The mower's sensor arch stands on two painted tube legs, 33.7 mm across, each in a steel socket. This bush guides the foot of a leg without scraping its paint.

All heights are from the socket's lower end, upward. The socket is 63.5 mm across outside. Its bore is 56.5 mm for the first 23 mm and 55.5 mm above. The leg ends at 1 mm, and a cable comes out of it downwards. An M8 bolt crosses socket, bush and leg at 38 mm. Another bush occupies the socket from 150 mm up.

A jolt presses the leg sideways on the bush with 330 N. The arch is lifted out for battery work. Rain and wet grass reach the part. Yearly need: 800.

Acetal slides on paint, takes up no water to speak of and turns cleanly, so I turn the bush from bar.

A 60 mm collar, 6 mm thick, stops against the socket's end. The next 22 mm are 56.6 mm across and press into the 56.5 mm bore. The last 30 mm are 55.2 mm, so they slide up the narrower bore without force.

It reaches 52 mm into the socket, past the bolt at 38 mm, so the leg is held on both sides of the bolt and the bolt also keeps the bush in. The 330 N spread over 34.6 x 51 mm is 0.2 MPa.

The bore is 34.6 mm, 0.9 mm over the tube, for its tolerance and paint. It runs right through for the cable. The cross hole is 11 mm, which gives the M8 bolt 1.5 mm all round if the bush is pressed in slightly turned.

The model, in FreeCAD:

```python
"""Foot bush. The socket's bolt keeps it in.

z points up from the collar's lower face, 6 mm below the socket's lower end.
"""

import FreeCAD as App
import Part
from FreeCAD import Vector

ARCH_D = 33.7
SOCKET_D, SOCKET_Z, SOCKET_BOLT_Z = 63.5, (305, 477), 343
FOOT_HOLE = 11
LEG_BORE = ARCH_D + 0.9

chamfer = 0.5
length = 6 + 22 + 30

# (radius, z) along stepped diameters, with the outer corners chamfered
outside = [
    (60 / 2 - chamfer, 0),
    (60 / 2, chamfer),
    (60 / 2, 6 - chamfer),
    (60 / 2 - chamfer, 6),
    (56.6 / 2, 6),
    (56.6 / 2, 6 + 22),
    (55.2 / 2, 6 + 22),
    (55.2 / 2, length - chamfer),
    (55.2 / 2 - chamfer, length),
]
inside = [
    (LEG_BORE / 2 + chamfer, 0),
    (LEG_BORE / 2, chamfer),
    (LEG_BORE / 2, length - chamfer),
    (LEG_BORE / 2 + chamfer, length),
]

points = [Vector(r, 0, z) for r, z in outside + inside[::-1]]
profile = Part.Face(Part.makePolygon(points + points[:1]))
bush = profile.revolve(Vector(0, 0, 0), Vector(0, 0, 1), 360)

hole = Part.makeCylinder(
    FOOT_HOLE / 2,
    2 * SOCKET_D,
    Vector(0, -SOCKET_D, SOCKET_BOLT_Z - SOCKET_Z[0] + 6),
    Vector(0, 1, 0),
)

result = bush.cut(hole)
Part.show(result)
```
